Welding wire leaves its spool through a steel bracket and runs on in a flexible conduit. The wire is live while welding; the bracket is earthed. This part guides the wire through.

Requirements:
- Bracket: 6.35 mm thick, hole Ø13. A standard M12 steel nut, 10.8 mm high, holds the part from the spool side.
- Conduit: its socket slips over a 17 mm spigot on the other side and is clamped over at least 40 mm.
- Wire: 1.2 mm steel, entering at changing angles, up to about 21° off the hole's axis, as the spool empties. It must not be scraped, since shavings clog the conduit.
- At least 2 mm of insulation between wire and bracket.
- A tug on the conduit may reach 100 N.
- One per robot, 400 robots a year.

Insulation and easy sliding both point to acetal, and the round shape suits a lathe. A metal guide would need a separate insulating bush.

The bore is 5 mm, wide enough for a 1.2 mm wire to run freely. On the spool side it flares to 8.4 mm over the last 6 mm, in a trumpet of 11.4 mm radius, tangent to the bore. A straight cone of that size would stand at 16° to the axis and scrape: wire arriving at less than 16° would drag over the corner between cone and bore, and steeper wire, at up to 21°, over the sharp rim. The trumpet has no such corner, and slopes at 31° at its mouth, so even wire at 21° touches it no nearer than about 1.9 mm to the rim.

An M12 thread, cut from 4 to 23 mm behind the shoulder, passes through the bracket and the nut, which ends at about 17 mm. The thread's core is roughly 9.9 mm across, so at least 2.4 mm of plastic lies between bore and bracket.

On the conduit side the body is 17 mm across and 50 mm long, enough for the clamp. Its step against the 13 mm hole forms the shoulder that the nut pulls up. A straight 100 N tug on about 57 mm² of threaded section is under 2 MPa. A sideways one at the spigot's end, 50 mm out, is far harder: it bends the part with 5 N m. Shoulder and nut then bear on opposite rims, about 17 mm apart, with 5000 / 17 = 294 N each. The shoulder, 8.5 mm off the axis, so takes 2.5 N m, and the other 2.5 N m bends the thread's core: 2500 / 88 mm³ is 28 MPa, and the 294 N adds 5 MPa, some 34 MPa in all. Acetal yields at about 65 MPa, so the part holds, but the thread's notches eat into that margin; the first part should be pulled sideways with 100 N before the rest are turned.

The model, in build123d:

```python
"""Nipple."""

import math
from typing import NamedTuple
from build123d import *

Z = Vector(0, 0, 1)
CUT = Mode.SUBTRACT


class Round(NamedTuple):
    """A circle that an outline wraps."""
    x: float
    y: float
    r: float


NIPPLE = [(2.5, -20.2, 11.4), (4.2, -23), (5, -23), (6, -22), (6, 0), (8.5, 0), (8.5, 49), (7.5, 50), (2.5, 50)]  # of acetal, with a trumpet mouth: it keeps the live wire off the bracket


def outline(corners, inset=0):
    """A face through corners (x, y) or (x, y, radius) and round Rounds, drawn in by inset."""
    if sum(a[0] * b[1] - a[1] * b[0] for a, b in zip(corners, [*corners[1:], corners[0]])) < 0:
        corners = corners[::-1]
    wrap = [c.r if isinstance(c, Round) else 0 for c in corners]
    spots, ways, turns = [Vector(*c[:2]) for c in corners], [], []
    for k in range(len(corners)):
        run = spots[k] - spots[k - 1]
        ways.append(run.normalized().rotate(Axis.Z, math.degrees(math.asin((wrap[k - 1] - wrap[k]) / run.length))))
    for corner, spot, r, a, b in zip(corners, spots, wrap, ways, [*ways[1:], ways[0]]):
        if r:
            turns.append((spot + a.cross(Z) * (r - inset), a, spot + b.cross(Z) * (r - inset)))
            continue
        angle = math.atan2(a.cross(b).Z, a.dot(b))
        spot -= (a + b).cross(Z) * inset / (1 + a.dot(b))
        reach = max(corner[2] - inset * math.copysign(1, angle), min(corner[2], 3)) * math.tan(abs(angle) / 2) if len(corner) > 2 else 0
        turns.append((spot - a * reach, a, spot + b * reach))
    edges = []
    for k, (start, way, stop) in enumerate(turns):
        edges.append(Edge.make_line(turns[k - 1][2], start))
        if (stop - start).length > 1e-6:
            edges.append(Edge.make_tangent_arc(start, way, stop))
    return Face(Wire(edges))


def rod(d, at, way, length):
    return Solid.make_cylinder(d / 2, length, Plane(origin=at, z_dir=way))


def drill(*patterns):
    tools = []
    for h in patterns:
        for p in h.points:
            tools.append(rod(h.d, p + h.way * 0.3, -h.way, h.depth + 0.3))
            if h.pitch and not h.through:
                tools.append(rod(round(h.d - h.pitch + 0.01, 1), p, -h.way, h.depth + 2 * h.pitch))
            if h.sink:
                tools.append(rod(h.sink[0], p, h.way, h.sink[1]))
    add(tools, mode=CUT)


def turned(profile, *holes):
    with BuildPart() as piece:
        revolve(Plane.XZ * outline(profile), Axis.Z)
        if holes:
            drill(*holes)
    return piece.part


result = turned(NIPPLE)
```
